A drone's pilot camera must look forward over the edge of the nose cover. The housing holds it there and guards it from knocks. Datum: the lens's height, the camera body's middle, and the nose's flat front face; left and right as seen from ahead.

- Camera: 30 wide, from 7 mm ahead of the front face to 16 behind it, and from 9 below the lens's height to 15.8 above. The lens barrel is 15 across and sits 4 to the right; the lens reaches 14 ahead of the front face.
- Camera threads: M2 in both sides, at lens height, 4 behind the front face.
- Nose: its top is 14 below the lens's height. Its wall is 2 thick, with screw holes 37 below the lens's height, 1 and 27 to the left. Tapping screws, 2.2 x 6.5, come from inside.
- A 3 mm cable leaves the camera's underside, 9.5 to the left and 1.7 ahead of the front face, and must come out at the lower left, about 46 below the lens's height.
- Rain, sun, -10 to 45 °C. 150 a year.

A box, a bracket and a hidden cable path in one piece would need slides in a mould, so at 150 a year I print it in PA12 powder.

The box has 2 mm walls and is open at the back, where the camera slides in until its lens enters a 15.4 mm hole. Two side screws hold it. Powder printing errs by about 0.3 mm, so in a room 30 wide, like the camera, the camera could jam. The room is therefore 30.6 wide, which thins the side walls to 1.7 mm. The lens stands 5 mm ahead of the box, where knocks would reach it, so a collar surrounds it, 2 thick and 6 long. Its rim stands 1 mm ahead of the lens, where a wide view may catch it: try one on the camera first, and flare its mouth if it shows in the picture's corners. The box rests on the nose's top, and the bracket hangs down the front face, so the step locates the housing.

One screw lies beyond the box's width, so a 4.5 mm thick wing reaches out to it. The pilot holes are 5 mm deep and would break through the wing; a raised pad closes that one. A channel in the bracket's back leads the cable down and out to the left, covered by the nose itself.

CAD program (CadQuery, mm):

```python
"""Camera housing. Box for the pilot's camera on a bracket that hangs over the nose; origin at the lens's height, midway across the box's front, 9 mm ahead of the nose's front face; y points backward."""

import cadquery as cq

BELLY_Z = 234
NOSE_Y = -118
NOSE_TOP = 271
CAMERA_X, CAMERA_Y, CAMERA_Z, CAMERA_HALF = 41, -127, 285, 17
CAMERA_SCREWS = [(14, 248), (40, 248)]


def block(x, y, z):
    """Box between two limits on each axis."""
    return cq.Workplane("XY", origin=(x[0], y[0], z[0])).box(x[1] - x[0], y[1] - y[0], z[1] - z[0], centered=False)


def about(half):
    return -half, half


front, back, low = 0, 26, BELLY_Z - CAMERA_Z
nose_y, nose_z = NOSE_Y - CAMERA_Y, NOSE_TOP - CAMERA_Z

housing = (
    cq.Workplane("YZ")
    .polyline([(front, -22), (nose_y, -22), (nose_y, nose_z), (back, nose_z), (back, 18), (front, 18)])
    .close()
    .extrude(CAMERA_HALF, both=True)
    .edges("|X").edges(">Z").fillet(2)
    .edges("|X").edges("<Z").edges("<Y").fillet(1)
)
housing = (
    housing
    .union(block(about(CAMERA_HALF), (2, nose_y), (low, -22)).edges("|Z").fillet(1.5))
    .union(block((-49, -CAMERA_HALF + 2), (nose_y - 4.5, nose_y), (low + 2, -27)))
    .union(block((-36, -18), (nose_y - 6, nose_y - 4), (-44, -28)))
    .cut(block(about(CAMERA_HALF - 1.7), (2, back), (nose_z + 2, 16)))  # 0.3 free on each side of the camera
)

# collar that guards the lens
lens = cq.Workplane("XZ", origin=(4, front - 6, 0))
housing = housing.union(lens.circle(19.4 / 2).extrude(-7)).cut(lens.circle(15.4 / 2).extrude(-8))

housing = housing.cut(
    cq.Workplane("YZ").center(13, 0).circle(2.3 / 2).extrude(CAMERA_HALF, both=True)
).cut(
    cq.Workplane("XZ", origin=(0, nose_y, 0))
    .pushPoints([(x - CAMERA_X, z - CAMERA_Z) for x, z in CAMERA_SCREWS])
    .circle(1.8 / 2)
    .extrude(5)
)

# cable channel
housing = housing.cut(block((-12, -7), (4, nose_y), (low + 3, nose_z + 3))).cut(
    cq.Workplane("XZ", origin=(0, nose_y, 0))
    .polyline([(-50, low + 3), (-7, low + 3), (-7, low + 16), (-12, low + 16), (-20, low + 7), (-50, low + 7)])
    .close()
    .extrude(3.4)
)

result = housing
```
